Left side wall of a welded aluminium vacuum lid. The datum is the lid's lower front edge: y to the rear, z up.

Neighbours:
- below, a rim at z = 11
- above, a top plate at z = 204
- behind, a wall whose inner face is at y = 288
- in front, a wall leaning back 20°, whose inner face passes y = 15.1 at z = 11

Outside, a cylinder's stud sits at (158.4, 66.2) on four M4 × 12 countersunk screws, evenly spaced at 45° on a 29 mm circle; its flange leaves them at least 5 mm of thread. The cylinder pushes up to 250 N, 46.5 mm out from the wall. A prop pin, 12 mm across, is held by one M5 screw at (187, 22) and may see 545 N about 10 mm out.

The chamber runs at 95 kPa below atmosphere and must be tight. 120 a year.

The four neighbours set the outline: a trapezium 193 high, 272.9 long at the foot and 202.6 at the top, with its front edge at 20°. It is milled round from 6061 plate, which welds to the rest of the lid.

Thickness is free, and I take 12. The vacuum gives 0.75 × 0.095 × 193² / 12² = 18 MPa across the height. The same thickness lets every thread stay blind: 8.2 of thread, under 9.5 drilled to full width, and 2.6 of wall beyond that toward the chamber. The drill's point takes up to 1.3 of it, so at least 1.3 stays solid.

The cylinder's offset push puts 250 × 46.5 = 11.6 N m on the stud. Its screws form a square of 20.5, so each pulls about 11,600 / (2 × 20.5) = 285 N, little for an M4 thread in this alloy. The prop's load puts about 545 × 10 / 6 = 910 N on its M5, which that thread holds too. All five threads are cut from the outside, before welding.

The part in OpenSCAD (millimetres):

```openscad
// Lid left. Its outer face lies on z = 0. y is the brief's z, the height above the deck that the lid shuts on; -x is the brief's y, to the rear.

$fn = 96;
eps = 0.01;

PITCH = [[4, 0.7], [5, 0.8]];
LID_H = 216;
LID_Y = 50;
LID_LEAN = 20;
LID_LAND = 4.5;
LID_D = 300;
WALL = 12;
RIM_STOCK = 1;  // the rim's stock is faced off after welding
RIM_H = WALL - RIM_STOCK;
WALL_THREAD = 8.2;  // blind, so that the lid stays tight
HINGE_BACK = 24;
HINGE_UP = 22;
HINGE_Y = LID_Y + LID_D + HINGE_BACK;
CYL_LEAN = 11;
ANCHOR_Y = 200;
ANCHOR_UP = 23;
CYL_ROD_OUT = 44;
CYL_SPARE = 11;  // stroke left with the lid shut, so that the cylinders pull it onto its seal
ROD_END_L = 36;
ROD_END_IN = 13;
CYL_SHOULDER = ROD_END_L - ROD_END_IN + CYL_ROD_OUT + CYL_SPARE;  // from the rod end's eye
SWIVEL_DROP = 34;
STUD_PCD = 29;
LINK = CYL_SHOULDER - SWIVEL_DROP;
STAY_PIN_ARM = 137;

function ring_of(diameter, count = 4, start = 45) =
    [for (k = [0 : count - 1]) diameter / 2 * [cos(start + 360 / count * k), sin(start + 360 / count * k)]];

module drilled(places, d, depth) {
    for (p = places)
        translate([p[0], p[1], -depth])
            cylinder(d = d, h = depth + eps);
}

function thread_core(d) = d - lookup(d, PITCH);

// Blind threads, with the core drilled on for the tap's lead.
module tapped(places, d, depth) {
    drilled(places, d, depth);
    drilled(places, thread_core(d), depth + 1.5 * lookup(d, PITCH));
}

// How far the outside of the lid's front lies behind its front edge, at a height above the deck.
function outer_front(height) = (height - LID_LAND) * tan(LID_LEAN);

function inner_front(height) = outer_front(height) + WALL / cos(LID_LEAN);

PIVOT = [ANCHOR_Y - LID_Y + LINK * sin(CYL_LEAN), ANCHOR_UP + LINK * cos(CYL_LEAN)];  // on the lid's side

// Outer face on z = 0; the deck lies at y = 0, and x runs back from the lid's front edge.
module lid_right() {
    difference() {
        translate([0, 0, -WALL])
            linear_extrude(height = WALL)
                polygon([
                    [inner_front(RIM_H), RIM_H],
                    [LID_D - WALL, RIM_H],
                    [LID_D - WALL, LID_H - WALL],
                    [inner_front(LID_H - WALL), LID_H - WALL]
                ]);
        tapped([for (p = ring_of(STUD_PCD)) PIVOT + p], 4, WALL_THREAD);
    }
}

mirror([1, 0, 0])
    difference() {
        lid_right();
        tapped([[HINGE_Y - STAY_PIN_ARM - LID_Y, HINGE_UP]], 5, WALL_THREAD);
    }
```
